Two hydraulic cylinders raise the apron of a sheet folding machine. This is their pressure tube. Lengths count from the inner face of the cap that closes its lower end.

- The cap's spigot, 62.9 mm across, fills the tube's last 14 mm below that face.
- Piston seals for a 63 mm bore travel from 0 to 487 mm, at about 53 mm/s.
- The gland enters from the top. Its O-ring seals in the 63 mm bore up to 504 mm, its M68 × 2 thread lies from 517 to 541 mm, and its flange seats at 541 mm.
- Oil enters on one side at 5 and 492 mm, through port bosses with a round foot of 20 mm.
- Pressure: 140 bar. At the end of the stroke the piston pushes on the gland with 43.6 kN.
- A housing wall stands 60 mm from the axis.
- 120 pieces a year.

Seals have to slide in this tube for years, so it starts as drawn S355 tube, 76 mm outside, and the 63 mm bore is honed. A band 45 mm wide, turned true to 75 mm, takes the honing machine's clamp. The wall there is 6 mm, and 140 bar gives 14 × 63/(2 × 6) = 74 MPa.

The gland's thread is larger than the bore, so the piston seals pass it untouched. Below it a cone narrows from 65.8 to 63 mm over 5 mm and presses them gently to size. On their way in they then cross the upper port, where a sharp inner edge would cut them: it is rounded by 0.5 mm before the last honing.

The thread's relief leaves the thinnest wall, 3.75 mm. It lies beyond the gland's O-ring and carries only the end thrust: 43.6 kN/851 mm² = 51 MPa.

Each port is a 6 mm hole in a flat recess, 20.2 mm wide and 1.5 mm deep, which locates the boss for welding. The lower end is bevelled 2.5 mm for the cap's weld.

CAD program (FreeCAD, mm):

```python
"""Fold cylinder barrel. Honed tube; a cone behind the gland's thread leads the seals into the bore."""

import FreeCAD as App
import Part
from FreeCAD import Vector

RIGHT = Vector(1, 0, 0)
LEFT = Vector(-1, 0, 0)
UP = Vector(0, 0, 1)
CAP_SPIGOT = 14
WELD_BEVEL = 2.5
THREAD_RELIEF = 4
GLAND_L = 60
GLAND_FLANGE = 6
GLAND_THREAD_END = 30
BORE_LEAD = (1.4, 5)
STOP_L = 9
PORT_FOOT = 20
PORT_SINK = 1.5
PORT_WAY = 6
PORT_EDGE = 0.5  # rounds the upper port's inner edge, which the piston seals cross on assembly


class Ram:
    """A cylinder's sizes; lengths along it count from the pin that carries its lower end, 60 below the cap's inner face."""

    def __init__(self, bore, tube, floor, piston, stroke, band):
        self.bore = bore
        self.tube = tube
        self.floor = floor  # where the cap ends
        self.piston = piston
        self.stroke = stroke
        self.band = band  # turned true for the clamp of the honing machine

    @property
    def top(self):
        return self.floor + self.piston + self.stroke + GLAND_L

    @property
    def thread(self):
        return self.bore + 5

    @property
    def ports(self):
        return [Vector(self.tube / 2 - PORT_SINK, 0, z + STOP_L - 4) for z in (self.floor, self.top - GLAND_L)]


FOLD_RAM = Ram(bore=63, tube=76, floor=60, piston=42, stroke=445, band=(490, 535))


def drill(d, places, way, depth):
    return [Part.makeCylinder(d / 2, depth, p, way) for p in places]


def turn(profile):
    """Revolves (radius, z) corners about z."""
    points = [Vector(x, 0, z) for x, z in profile]
    face = Part.Face(Part.makePolygon(points + points[:1]))
    return face.revolve(Vector(0, 0, 0), UP, 360)


def groove(d, root, z, width):
    """From a shaft or bore of diameter d to its root, between z and z + width."""
    return turn([(d / 2, z), (root / 2, z), (root / 2, z + width), (d / 2, z + width)])


ram = FOLD_RAM

r, bore, thread, foot, end = ram.tube / 2, ram.bore / 2, ram.thread / 2, ram.floor - CAP_SPIGOT, ram.top - GLAND_FLANGE
relief = ram.top - GLAND_THREAD_END - THREAD_RELIEF

barrel = turn([
    (bore, foot),
    (r - WELD_BEVEL, foot),
    (r, foot + WELD_BEVEL),
    (r, end - 0.5),
    (r - 0.5, end),
    (thread, end),
    (thread, relief),
    (bore + BORE_LEAD[0], relief),
    (bore, relief - BORE_LEAD[1]),
])
barrel = barrel.cut(groove(ram.thread, ram.thread + 0.5, relief, THREAD_RELIEF))
barrel = barrel.cut(groove(ram.tube, ram.tube - 1, ram.band[0], ram.band[1] - ram.band[0]))
barrel = barrel.removeSplitter()
barrel.rotate(Vector(0, 0, 0), UP, 90)  # turns the seam of the round faces away from the ports
for hole in drill(PORT_FOOT + 0.2, ram.ports, RIGHT, 2 * PORT_SINK):
    barrel = barrel.cut(hole)
for hole in drill(PORT_WAY, ram.ports, LEFT, bore):
    barrel = barrel.cut(hole)
mouth = Vector(bore, 0, ram.ports[1].z)  # where the upper port meets the bore
barrel = barrel.makeFillet(PORT_EDGE, [e for e in barrel.Edges if (e.CenterOfMass - mouth).Length < PORT_WAY / 2 + 0.1])

result = barrel
Part.show(result)
```
